This arm holds one end of a track's front idler axle. Datum: its rear face, at axle height. That face seats on a frame block, through which two M8 bolts come 38 mm above and below the datum.

The axle sits in a slide block 47.7 mm high, whose flange fits an arm 20 mm thick. At the normal setting the axle is at 169 mm; the block reaches 80 mm behind it, pad included, and 25 mm ahead. It must travel 40 mm back and 10 mm forward. An M12 × 80 screw on the datum line pushes it forward, and a spanner must reach the screw's head and lock nut from the side. With the axle drawn back 40 mm, the screw's head stands up to 39 mm behind the datum, in a window 44 mm high that runs through the frame block; a socket reaches it there from behind. A 3 mm hex key must reach a set screw in the block's front.

Allow 2 kN back along the screw and 0.9 kN upward at the axle. Ahead of the axle the belt's horns pass at 115 mm radius. Sand and salt water. We need 48 a year.

The screw's thrust has to end in the arm, so I put its thread there. An 18 mm web, from 31 to 49 mm, carries the M12 thread over one and a half diameters. As a 50 mm beam with the hole taken out it sees 2 kN × 50 / 4 over 432 mm³, or 58 MPa, which 6061-T6 bears easily.

Behind the web an open pocket, 50 mm high, gives the spanner room. Ahead of it a 48 mm slot runs from 49 to 204 mm, exactly the block's length plus its travel, so both ends act as stops. A 15 mm bar closes the slot, with a 6.6 mm hole for the key.

The outline tapers from 104 mm high at the rear to 72 mm in front. The upward load puts about 0.9 × 169 / 76 = 2 kN on a bolt, which holds in 15 mm of thread. The arm is milled from plate, tumbled and hard anodised against the sea.

The model, in CadQuery:

```python
"""Idler arm, drawn lying flat: x runs forward from the rear face, y is height from the axle's level, z is thickness from the middle."""

import cadquery as cq

PORT = 15.875  # 5/8-18 UNF, not used in this arm
PITCH = {3: 0.5, 4: 0.7, 5: 0.8, 6: 1, 8: 1.25, 10: 1.5, 12: 1.75, PORT: 1.411}
CLEAR = {3: 3.4, 4: 4.5, 5: 5.5, 6: 6.6, 8: 9, 10: 11, 12: 13.5}
BELT_T = 8
LUG_H = 20
SPROCKET_R = 134
LOWER_RUN = LUG_H + BELT_T
AXLE_Z = LOWER_RUN + SPROCKET_R
IDLER_X = 875
IDLER_Z = 166
BLOCK_W = 40
BLOCKS = [(176, AXLE_Z), (686, IDLER_Z)]
ARM_X = BLOCKS[1][0] + BLOCK_W / 2
ARM_T = 20
ARM_SCREW_Z = 38
SLIDE_FRONT = 25
SLIDE_H = 48
TAKE_UP = 10
JACK_ROOM = 31
JACK_WEB = 18
BOTH = (-1, 1)


def drill(x, heights, d, depth):
    """Holes running forward from x."""
    return (
        cq.Workplane("YZ", origin=(x, 0, 0))
        .pushPoints([(y, 0) for y in heights])
        .circle(d / 2)
        .extrude(depth)
    )


def tap(x, heights, d, depth):
    """A blind thread; its core hole goes two pitches deeper."""
    core = drill(x, heights, round(d - PITCH[d] + 0.01, 1), depth + 2 * PITCH[d])
    return drill(x, heights, d, depth).union(core)


def panel(x0, x1, y0, y1, r):
    return (
        cq.Workplane("XY", origin=((x0 + x1) / 2, (y0 + y1) / 2, 0))
        .rect(x1 - x0, y1 - y0)
        .extrude(ARM_T, both=True)
        .edges("|Z")
        .fillet(r)
    )


axle = IDLER_X - ARM_X
front = axle + SLIDE_FRONT + TAKE_UP
arm = (
    cq.Workplane("XY")
    .polyline([(0, -52), (front + 15, -36), (front + 15, 36), (0, 52)])
    .close()
    .extrude(ARM_T / 2, both=True)
    .edges("|Z and >X")
    .fillet(15)
    .cut(panel(-20, JACK_ROOM, -25, 25, 5))  # spanner room at the jack screw's head and lock nut
    .cut(panel(JACK_ROOM + JACK_WEB, front, -SLIDE_H / 2, SLIDE_H / 2, 5))
    .cut(tap(0, [k * ARM_SCREW_Z for k in BOTH], 8, 19))
    .cut(drill(JACK_ROOM, [0], 12, JACK_WEB))
    .cut(drill(front, [0], CLEAR[6], 15))  # a key reaches the set screw
)

result = arm
```
